To stop a suction cup from turning, a second rod runs beside the cylinder's piston rod, 8.8 mm away. Heights are from the cylinder's front face, retracted.

A plate that moves with the piston rod holds this rod from 1 to 9 mm in a 3 mm hole, and a set screw bears on it at 5 mm. It slides in a bronze bush, 3 mm bore, from -4 to 0 mm. Behind that is a 4 mm blind hole, 18 mm deep from the front face. Travel is 10.4 mm outwards, and the bush must stay fully used.

The twist on the cup is 0.02 N m, and play in the rods may let it turn 1 degree either way. The piston rod itself has 0.02 mm of play to each side. The distance between the two bores can be off by 0.03 mm, and nothing may bind. We need 6,000 a year.

Plate and bush want different fits on the same 3 mm, so the rod is ground to two diameters from bright 303 bar, after its ends are faced.

The top 8 mm is 2.96 mm, a close fit in the plate. The shank is 2.85 mm, which leaves 0.075 mm to each side in the bush and absorbs the 0.03 mm distance error. With the piston rod's play the cup turns by 0.095 / 8.8 mm, or 0.6 degrees, within the 1 degree allowed.

At 25 mm long, flush with the plate's top, the rod ends 2 mm above the hole's floor. Run out, it still passes 1.6 mm beyond the bush. Both ends have 0.3 mm chamfers.

The twist puts 20 / 8.8 = 2.3 N on the shank, at most 15.4 mm from the plate: 15 MPa in bending, which is little for stainless steel.

The model, in CadQuery:

```python
"""Guide rod. Its inner end is at z = 0, 16 mm behind the cylinder's front face when retracted; +Z points outwards."""

import cadquery as cq

RUN_PLAY = 0.04  # piston rod in its bearings, both rods in the plate
GUIDE_PLAY = 0.15  # guide rod in its bush: takes up the error of the rods' distance; the pad turns 0.6 degrees each way
LEAD = 0.3  # chamfer on both ends
GUIDE_D = 3
GUIDE_L = 25
PLATE_H = 8

result = (
    cq.Workplane("XY")
    .circle((GUIDE_D - GUIDE_PLAY) / 2)
    .extrude(GUIDE_L - PLATE_H)
    .faces(">Z")
    .workplane()
    .circle((GUIDE_D - RUN_PLAY) / 2)
    .extrude(PLATE_H)
    .faces("<Z or >Z")
    .edges()
    .chamfer(LEAD)
)
```
